Four units of a small window drive are stacked and must stay together without screws between them, indoors at up to 35 °C. The joints, from the bottom, are these: a motor top with a flat 33.6 mm wide and 76 mm long under an adapter of 52 x 86 mm; the adapter's lid, flat over 48 mm of its width, under a heat sink that stands on 1 mm fin tips at 6.3 mm pitch; and a cover of 55 x 80 mm under a bare circuit board of 53.3 x 68.6 mm, whose solder tails stick out 0.4 mm. Everything above the motor weighs about 0.3 kg. Plugs push lengthwise on the stack: the mains plug with up to 60 N on the adapter, 14.4 mm above its underside, and a USB plug with up to 35 N on the circuit board, about 37 mm above the fin tips. One size of piece should serve all joints, one at the bottom and two at each of the others, which makes fifty a year.

Double-sided foam tape sticks to painted steel, plastic and fin tips alike and needs no holes in a sealed adapter. I cut it to 25 x 70 mm with the liners left on.

The width comes from the upper joints: two pieces side by side fill 50 mm, which covers the lid's 48 mm flat with about 1 mm over at each edge and stays within the board's 53.3 mm. One piece also fits across the motor's 33.6 mm flat.

The thickness is 1.5 mm. The board's tails sink 0.4 mm into it and 1.1 mm of foam remains beneath them. The fin tips are the poorest surface, with seven fins of 1 mm over 70 mm, which gives at least 490 mm² of contact. The weight there is only a few newtons, but the USB plug's 35 N at 37 mm makes about 1300 N mm. Over 7 x 70² / 6 = 5700 mm³ that pulls at the end of the fins with 0.23 N/mm², besides 0.07 N/mm² of shear. Common foam tape lets go at a few tenths of a N/mm², and sooner when warm, so a hand must hold the cover whenever that plug goes in or out. I'd still test that joint warm, with the plug's force on it.

The bottom piece lies on the motor over 61 mm of its length, because the adapter juts out at the rear. The mains plug's 60 N gives 0.04 N/mm² of shear on those 1525 mm², and its tilt, with a lever of 16 mm, pulls with 0.06 N/mm² at the end. The tape bears that for the moment it takes to plug in. The USB plug tilts this piece harder: its 35 N act 68 mm above the motor and make about 2400 N mm, which over 25 x 61² / 6 = 15 500 mm³ pulls at the end with 0.15 N/mm². The hand on the cover must keep that off this joint too.

CAD program (CadQuery, mm):

```python
"""Foam pad."""

import cadquery as cq

PAD_W, PAD_L, PAD_T = 25, 70, 1.5

result = cq.Workplane("XY").box(PAD_W, PAD_L, PAD_T, centered=(True, True, False))
```
